Where the mast of an elliptical trainer carries the cross axle of its swinging legs, a front cover must hide the welded joint and keep fingers out. Taking the axle's centre as datum, the mast is a flat oval, 100 mm fore and aft and 50 mm wide, with an M4 insert in its front nose 35 mm up and a 2.5 mm cable along each flank from the axle up; a rear cover meets this one in the axle's plane, with bosses for 4.2 mm screws 48 mm to either side and 38 mm up. Leg covers of 50 mm radius turn beside it from 99 mm outward, and another cover starts 62 mm up. Below the axle the mast curves back, by 5 mm at 108 mm down. Output is 20,000 a year, from moulds without side cores.

Two shapes cross here, so the cover is half a barrel along the axle joined to half a column along the mast. Split in the axle's plane, it leaves a two-part mould without undercuts.

The barrel's ends have the leg covers' 50 mm radius and stop at 97 mm, so the moving parts run 2 mm apart at the parting plane, 2.9 mm at the front, and look continuous. The column stops at 61 mm, 1 mm below the next cover at the parting plane and 2 mm at the front. From the axle up, its inside is at least 5 mm clear of each flank of the mast, enough for the cables.

The lower end, 108 mm down, has a 2.5 mm wall. The mast has curved back there, so an open end would leave 12 mm between its nose and the cover, and a finger could get in. It would reach only fixed parts, but the brief wants fingers kept out. The wall is cut out to pass the mast with 2 to 3 mm to spare. The cut-out is open toward the parting plane and widens that way, so the cover still goes on from the front and needs no side core.

Three sunk wells take the screw heads. The middle one seats on the mast's nose. The outer two reach back to the parting plane and meet the rear cover's bosses, so tightening them doesn't bend the shell.

The load is only knocks and sweat, and 2.5 mm of ABS is enough. Column and ends have one degree of draft.

The part in OpenSCAD (millimetres):

```openscad
/*
Axle cover front, about the axle's centre: X to the right, Y up the mast.

It is built with its front toward +Z, and mirrored at the end, so that Z points rearward.
*/

$fn = 96;

EPS = 0.1;
HANDS = [1, -1];  // right, left
DRAFT = 1;
WALL = 2.5;
// for 4.2 mm tapping screws
SCREW_HOLE = 4.6;
WELL_D = 9.5;
WELL_FLOOR = 2.5;

BIG_OVAL_W = 100;
OVAL_X = BIG_OVAL_W / 2;
AXLE_COVER_SCREW = 35;
AXLE_COVER_BOSSES = [for (s = HANDS) [s * 48, 38, 0]];
AXLE_COVER_WELLS = concat([[0, AXLE_COVER_SCREW, OVAL_X]], AXLE_COVER_BOSSES);
AXLE_COVER_R = 50;
LEG_COVER_ENDS = [99, 205];

end = LEG_COVER_ENDS[0] - 2;
low = -108;
high = 61;

// Corners right of the Y axis, from below, and their mirror images.
function both_sides(corners) =
    concat(corners, [for (i = [len(corners) - 1 : -1 : 0]) [-corners[i][0], corners[i][1]]]);

// A post that widens upward by its draft.
module flare(x, y, z, d, high = 130) {
    translate([x, y, z])
        cylinder(h = high, r1 = d / 2, r2 = d / 2 + high * tan(DRAFT * 0.7));
}

// A round body about X, from corners [x, r].
module barrel(profile) {
    rotate([0, 90, 0])
        rotate_extrude($fn = 192)
            polygon([for (p = profile) [p[1], p[0]]]);
}

// The half of a column along Y, of this half width, depth and radius.
// It reaches EPS below Z = 0.
module trunk(half, deep, r, wall) {
    top = half - wall - deep * tan(DRAFT);
    lean = atan((half - wall - top) / (deep - wall));
    fillet = r - wall;
    translate([0, high + 1, 0])
        rotate([90, 0, 0])
            linear_extrude(high - low + 2)
                hull() {
                    polygon(both_sides([[half - wall + EPS * tan(lean), -EPS], [half - wall, 0]]));
                    for (s = HANDS)
                        translate([s * (top - fillet * tan(45 - lean / 2)), deep - wall - fillet])
                            circle(fillet);
                }
}

module axle_cover_form(wall) {
    r = AXLE_COVER_R - wall;
    barrel(both_sides([[end + 1, 0], [end + 1, r], [66 - wall, r], [63 - wall, r + 3]]));
    trunk(33, 60, 29, wall);
}

module slab() {
    size = [2 * end, high - low];
    translate([0, (low + high) / 2, 0])
        linear_extrude(70, scale = [for (s = size) 1 - 2 * 70 * tan(DRAFT) / s])
            square(size, center = true);
}

// The lower end keeps a wall against fingers, cut out to pass the mast, which has curved back there
module end_wall() {
    rotate([90, 0, 90])
        linear_extrude(80, center = true)
            polygon([
                [low - 2, -EPS],
                [low + WALL - EPS * tan(DRAFT), -EPS],
                [low + WALL + 70 * tan(DRAFT), 70],
                [low - 2, 70]
            ]);
}

module mast_room() {
    trunk(27.5, 48, 26.5, 0);  // 2 to 3 mm clear of the mast
}

// A moulded cover, open toward -Z, with drafted ends
module cover() {
    difference() {
        intersection() {
            axle_cover_form(0);
            slab();
        }
        difference() {
            axle_cover_form(WALL);
            end_wall();
        }
        mast_room();
    }
}

mirror([0, 0, 1])
    difference() {
        union() {
            cover();
            // Sunk wells for screw heads
            intersection() {
                for (w = AXLE_COVER_WELLS)
                    flare(w[0], w[1], w[2], WELL_D + 3.6);
                axle_cover_form(WALL / 2);
            }
        }
        for (w = AXLE_COVER_WELLS) {
            flare(w[0], w[1], w[2] + WELL_FLOOR, WELL_D);
            translate([w[0], w[1], w[2] - EPS])
                cylinder(h = 5 + EPS, d = SCREW_HOLE);
        }
    }
```
